- Role: the removable front plate of a stapler's magazine. Behind it, driver and staple slide down. Taken off by hand, it lays a jam open.
- Datum: front ends of the magazine's side walls, x forward; z from the hinge axis, up.
- Magazine: 15 mm wide outside, underside at z −10. Each wall has a tongue 1 mm thick, 1.2 mm long, from z −4 to 0. Each also has a slot 4.4 mm high, centred at z −4, from x −39.7 to −36.2.
- Cover: 21.6 mm wide inside, passing over both sides. Beside the claws its rim comes down to z −0.9 at full stroke.
- Driver: has a slot 5 mm wide. At rest the slot's foot comes up to z 10 and must be stopped there against the 14 N return spring.
- Push from behind: about 14 N in use, 43 N at a jam (estimates).
- Must go back on without tools. Dry indoor use; 100,000 a year.

A clip needs no loose fastener, so plate and springs are one U of 0.8 mm DC01. The front plate covers z −10 to 8.5. Two windows fit over the magazine's tongues and locate it up, down and sideways.

The sides run back with 0.9 mm of air beside the magazine. Each ends in a 4 mm wide claw that reaches about 0.8 mm into the slot. The claw's front flank is steep, 65°, so the sides' spring pulls the plate home against the walls. Behind the claws the tails flare out at 33°. They lead the clip on, and the fingers push on them to take it off. They are 6 mm long because the sides' 3° of spring closes their ends from 20.6 to about 16.2 mm apart inside, which still passes over the 15 mm magazine. Tails of 5 mm would close to about 15.0 mm, no wider than the magazine, and butt against its walls. Seated, the tails are 22.0 mm across, and they spread further as the claws ride out. That is wider than the cover, but its rim stays about 1 mm above them even at full stroke.

On top, a 4 mm wide lug bends back through the driver's slot with its underside at z 10, and stops the return.

The progressive die bends the sides 3° further than they sit. Case-hardening to 50 HRC then gives a hard chute and springy sides. Tumbling and blackening finish it.

The model, in CadQuery:

```python
"""Nose."""

from math import radians, tan
import cadquery as cq

PLAY = 0.2
MAG_T = 1
MAG_W = 15
MAG_BOTTOM = -10
TONGUE_Z = -2
TONGUE_H = 4
NOSE_T, NOSE_R, NOSE_W, NOSE_TOP = 0.8, 0.8, 18.4, 8.5
NOSE_L, NOSE_HOLE_D, NOSE_HOLE = 34, 1.5, (-7.5, 0, -5)
CLAW_X = -36
CLAW_Z = -4
CLAW_W = 4
CLAW_R = 0.4
CLAW_DEPTH = 2.05
CLAW_SLOPE, LEAD_SLOPE, LEAD_L = 65, 33, 6  # steep flanks draw the nose home; flared tails lead it on
LUG_L, LUG_W, LUG_RISE = 3, 4, 1.5  # the nose's lug rides in the driver's slot


def slope(angle):
    return tan(radians(angle))


LUG_Z = NOSE_TOP + LUG_RISE
AHEAD = (False, True, True)


def strip(line, thickness, radius, width, corner=1):
    """A strip that is bent along its middle line; the corners of its last end are rounded."""
    points = [cq.Vector(u, 0, v) for u, v in line]
    ways = [(b - a).normalized() for a, b in zip(points, points[1:])]
    normals = [cq.Vector(-way.z, 0, way.x) for way in ways]
    miters = [
        (a + b).multiply(thickness / 2 / (1 + a.dot(b)))
        for a, b in zip(normals[:1] + normals, normals + normals[-1:])
    ]
    left = [point + miter for point, miter in zip(points, miters)]
    right = [point - miter for point, miter in zip(points, miters)]
    body = (
        cq.Workplane("XZ")
        .polyline([(point.x, point.z) for point in left + right[::-1]])
        .close()
        .extrude(width / 2, both=True)
    )
    for i in range(1, len(points) - 1):
        inner, outer = left[i], right[i]
        if normals[i - 1].dot(ways[i]) < 0:
            inner, outer = outer, inner
        body = body.edges(cq.selectors.NearestToPointSelector(inner.toTuple())).fillet(radius)
        body = body.edges(cq.selectors.NearestToPointSelector(outer.toTuple())).fillet(radius + thickness)
    u, v = line[-1]
    return body.edges(
        cq.selectors.NearestToPointSelector((u, -width / 2, v))
        + cq.selectors.NearestToPointSelector((u, width / 2, v))
    ).fillet(corner)


def channel(length, width, height, thickness, radius):
    """A straight upright channel that is open to the rear."""
    base = cq.Workplane("XY", origin=(-length, 0, MAG_BOTTOM))
    outside = (
        base.box(length + thickness, width, height, centered=(False, True, False))
        .edges("|Z and >X")
        .fillet(radius + thickness)
    )
    inside = (
        base.box(length, width - 2 * thickness, height, centered=(False, True, False))
        .edges("|Z and >X")
        .fillet(radius)
    )
    return outside.cut(inside)


x, y, z, tip = NOSE_T / 2, (NOSE_W - NOSE_T) / 2, LUG_Z + NOSE_T / 2, CLAW_X - CLAW_DEPTH / slope(CLAW_SLOPE)
claw = [(-NOSE_L, y), (CLAW_X, y), (tip, y - CLAW_DEPTH), (tip - LEAD_L, y - CLAW_DEPTH + LEAD_L * slope(LEAD_SLOPE))]

part = channel(NOSE_L, NOSE_W, NOSE_TOP - MAG_BOTTOM, NOSE_T, NOSE_R)
part = part.edges("|Y").edges("<X").fillet(1)
part = part.union(strip([(x, NOSE_TOP), (x, z), (-LUG_L, z)], NOSE_T, CLAW_R, LUG_W))
for turn in (90, -90):
    part = part.union(
        strip(claw, NOSE_T, CLAW_R, CLAW_W).rotate((0, 0, 0), (1, 0, 0), turn).translate((0, 0, CLAW_Z))
    )

windows = (  # windows for the tongues
    cq.Workplane("XY", origin=(-NOSE_R, 0, TONGUE_Z))
    .pushPoints([(0, -NOSE_W / 2), (0, NOSE_W / 2)])
    .box(NOSE_T + NOSE_R, NOSE_W - MAG_W + 2 * MAG_T + PLAY, TONGUE_H + PLAY, centered=AHEAD)
)
part = part.cut(windows)
part = part.cut(cq.Workplane("XZ", origin=NOSE_HOLE).circle(NOSE_HOLE_D / 2).extrude(NOSE_W, both=True))

result = part
```
